- One of two side walls that form the first bone of a robot thumb, with an actuator between them.
- Datum: base pivot; z toward the middle joint, x to the thumb's back. The inner face lies 6.6 mm from the thumb's mid-plane.
- At (0, 0): steel shaft, 2.97 mm.
- At (0, 56): bronze bush, 4.03 mm outside, pressed in from outside.
- At (-2.5, 52.7): 2 mm hardened pin, held tight.
- At (-3.2, 9): end of a 4.5 mm spacer post, tapped M2.
- At (-1.8, 30): a plastic cover's peg, 3.8 mm.
- A moving strap passes 0.09 mm inside the inner face, and the cover begins 8.27 mm from the mid-plane.
- A 3 mm pin crosses the plate's plane and sweeps round the joint from (-6.9, 58.6) to (-6.7, 52.9).
- Load: about 115 N of pull between base and joint at stall.
- 1,000 a year.

The strap and the cover leave room for a flat sheet and nothing standing on it. I use 1.52 mm 7075-T6, cut by laser. The cut blank is anodised before it has its holes: a 0.01 mm film would narrow a reamed hole by about 0.01 mm, which is all the play that the 2.97 mm shaft has in its 2.98 mm hole. The holes are then drilled, reamed and countersunk in one jig, because their spacing sets the thumb's linkage.

The plate is about 10 mm wide at the 4 mm peg hole. That leaves 6 × 1.52 = 9.1 mm², and 115 N puts about 13 MPa on it, or 21 MPa at the back edge, as the pull runs 1.7 mm off the section's middle. The weakest place is beside the bush, where the edge's 3.2 mm radius leaves 1.2 mm on each side of the hole: 2.4 × 1.52 = 3.6 mm², and about 32 MPa. The press fit weighs more there: 0.03 mm on 4 mm, with a 3 mm bore in the bush, presses on the hole with about 114 MPa, and a ring of 2 mm inner and 3.2 mm outer radius turns that into 2.28 × 114 = 260 MPa of stretch at the hole's edge. Together that is about 290 MPa. 7075-T6 yields at about 500 MPa.

Space is tightest at the joint. The bush and the 2 mm pin are 4.1 mm apart, with 1.15 mm of metal between their holes. I put their lead-in chamfers on opposite faces, so that at least 0.85 mm remains at either surface; on the same face it would be 0.55 mm. The edge round the small pin has a radius of only 2.4 mm, which lets the sweeping pin pass with about 0.3 mm to spare. The post's screw is countersunk flush.

The part in OpenSCAD (millimetres):

```openscad
// Inner thumb plate.
//
// The origin is on the base pivot, halfway through the sheet: 7.36 mm from the thumb's mid-plane. +y is the outside.

$fn = 96;

THUMB_MIDDLE_JOINT = [0, 56];
THUMB_NOSE_PIN = [-2.5, 52.7];
PIN = 3;
BUSH = 4;
LINK_PIN = 2;
TIGHT = 0.02;
LEAD_IN = 0.3;
HEAD = 4.5;  // countersunk head of ISO 10642 M2
PLATE_SHEET = 1.52;
PLATE_POST = [-3.2, 9];
COVER_PEG = [-1.8, 30];

eps = 0.01;

// A frame on the pin at p, with its z along way * y.
module across(p, y = 0, way = 1) {
    translate([p[0], y, p[1]]) rotate([-90 * way, 0, 0]) children();
}

// The convex outline round circles [centre, r].
module belt(circles) {
    hull()
        for (c = circles)
            translate(c[0]) circle(c[1]);
}

// A hole from the place along its -z.
module bore(d, depth) {
    translate([0, 0, -depth]) cylinder(d = d, h = depth);
}

// The reamed seat of a bush or a dowel, from the place along its -z, with a lead-in.
module press_seat(d, depth) {
    r = d / 2;
    rotate_extrude()
        polygon([
            [0, 1], [r + LEAD_IN + 1, 1], [r, -LEAD_IN],
            [r, -depth - 0.5], [0, -depth - 0.5]
        ]);
}

// A screw hole from the place along its -z, with a 90 degree countersink.
module countersink_hole(r, head_r, depth) {
    bore(2 * r, depth);
    translate([0, 0, r - head_r])
        cylinder(r1 = r, r2 = head_r + eps, h = head_r - r + eps);
}

module flat_link(profile, sheet, holes) {
    difference() {
        rotate([90, 0, 0])
            linear_extrude(sheet, center = true) belt(profile);
        for (h = holes)
            across(h[0], sheet) bore(h[1], 2 * sheet);
    }
}

module thumb_plate_blank() {
    profile = [
        [[0, 0], 3.3],
        [THUMB_MIDDLE_JOINT, 3.2],
        [THUMB_NOSE_PIN, 2.4],
        [[-3.5, 40], 3.5],
        [PLATE_POST, 3]
    ];
    flat_link(profile, PLATE_SHEET, [[[0, 0], PIN - TIGHT], [COVER_PEG, 4]]);
}

outside = PLATE_SHEET / 2;

difference() {
    thumb_plate_blank();
    across(THUMB_MIDDLE_JOINT, outside) press_seat(BUSH, PLATE_SHEET);
    across(THUMB_NOSE_PIN, -outside, -1) press_seat(LINK_PIN - TIGHT, PLATE_SHEET);
    across(PLATE_POST, outside) countersink_hole(1.1, HEAD / 2, 2);
}
```
